A tracked mower carries its batteries and track gearboxes in a rear box. This part is the box's floor and rear wall; 300 are needed a year.

Datum: x rearward from the front wall's rear face, y from the centreline, z up from the floor's underside.

- Side plates have inner faces at y ±283. Their edge runs along z 0, rises through a 15 mm chamfer and climbs at x 203.5 to z 249.
- Two batteries, 11.6 kg together and 181 mm wide across y, must slide out rearward without being lifted.
- A removable cover closes that way out. Its M5 screws lie at y ±137, z 44 and 219.
- Four pillars take M6 screws from below at x 31.5 and 173.5, y ±160.
- Cooling air must leave under gearboxes centred at x 103.5, y ±236.5.
- Water must not collect.

Floor, chamfer and rear wall are one strip that follows the side plates' edges, so the tub is a single 1.5 mm DC01 blank, laser-cut and folded twice by 45°. It is 566 mm wide and butts between the plates for welding.

The battery opening is 250 mm wide. It runs from the wall's top edge down through the chamfer and just into the flat floor. No sill is left, so the batteries slide straight out. The wall that remains on each side carries two 6.4 mm holes for M5 clinch nuts, since 1.5 mm sheet is too thin for a useful thread.

Nine slots of 64 × 6 mm under each gearbox let the air out. They run across the machine, with 8 mm of metal between them. Two 8 mm holes near the front drain the floor, and four 6.6 mm holes take the pillar screws.

The model, in CadQuery:

```python
"""Box tub, in the mower's coordinates: the brief's datum lies at x 336.5, y 0, z 106."""

import math
import cadquery as cq

CLEAR = {3: 3.4, 4: 4.5, 5: 5.5, 6: 6.6, 8: 9, 10: 11, 12: 13.5}  # clearance holes
TUBE = 40
RAIL_Y = 243
POST_X = 315
POST_W = 60
TOP_RUN = 246
SPROCKET_D = 140
SPROCKET = (440, TOP_RUN - SPROCKET_D / 2)
DRAIN = 8
GEAR_BODY = 85
BOX_X = (POST_X + TUBE / 2, 540)
BOX_Y = RAIL_Y - TUBE / 2 + POST_W
BOX_FLOOR = 106
BOX_WAIST = 355
BOX_T = 1.5
DRIVE_PLATE_T = 4
BOX_BEVEL = 15
GEAR_Y = BOX_Y - DRIVE_PLATE_T - GEAR_BODY / 2
HATCH_HALF = 125
HATCH_SCREWS = [(y, z) for y in (-137, 137) for z in (150, 325)]
PILLARS = [(x, y) for x in (368, 510) for y in (-160, 160)]
CLINCH_HOLE = 6.4

front, rear = BOX_X
shift = BOX_T * math.tan(math.radians(22.5))  # inner corners of the 45 degree bends
outer = [(rear - BOX_BEVEL, BOX_FLOOR), (rear, BOX_FLOOR + BOX_BEVEL)]
inner = [(rear - BOX_BEVEL - shift, BOX_FLOOR + BOX_T), (rear - BOX_T, BOX_FLOOR + BOX_BEVEL + shift)]

tub = (
    cq.Workplane("XZ")
    .polyline([
        (front + BOX_T, BOX_FLOOR),
        *outer,
        (rear, BOX_WAIST),
        (rear - BOX_T, BOX_WAIST),
        *reversed(inner),
        (front + BOX_T, BOX_FLOOR + BOX_T),
    ])
    .close()
    .extrude(BOX_Y, both=True)
)

# bends, with inside radius BOX_T
for corners, radius in ((outer, 2 * BOX_T), (inner, BOX_T)):
    for x, z in corners:
        tub = tub.edges(cq.selectors.NearestToPointSelector((x, 0, z))).fillet(radius)

pillar_holes = cq.Workplane("XY").pushPoints(PILLARS).circle(CLEAR[6] / 2).extrude(BOX_WAIST)
hatch = (
    cq.Workplane("XY", origin=(rear - BOX_BEVEL + 27, 0, BOX_FLOOR - 1))
    .rect(60, 2 * HATCH_HALF)
    .extrude(BOX_WAIST - BOX_FLOOR + 2)
)
clinch_holes = (
    cq.Workplane("YZ", origin=(rear - 5, 0, 0))
    .pushPoints(HATCH_SCREWS)
    .circle(CLINCH_HOLE / 2)
    .extrude(6)
)
drains = (
    cq.Workplane("XY")
    .pushPoints([(front + 20, y) for y in (-135, 135)])
    .circle(DRAIN / 2)
    .extrude(BOX_WAIST)
)
# air leaves under the gearboxes
vents = (
    cq.Workplane("XY")
    .pushPoints([(SPROCKET[0] + 14 * k, s * GEAR_Y) for k in range(-4, 5) for s in (-1, 1)])
    .slot2D(64, 6, 90)
    .extrude(BOX_WAIST)
)

result = tub.cut(pillar_holes).cut(hatch).cut(clinch_holes).cut(drains).cut(vents)
```
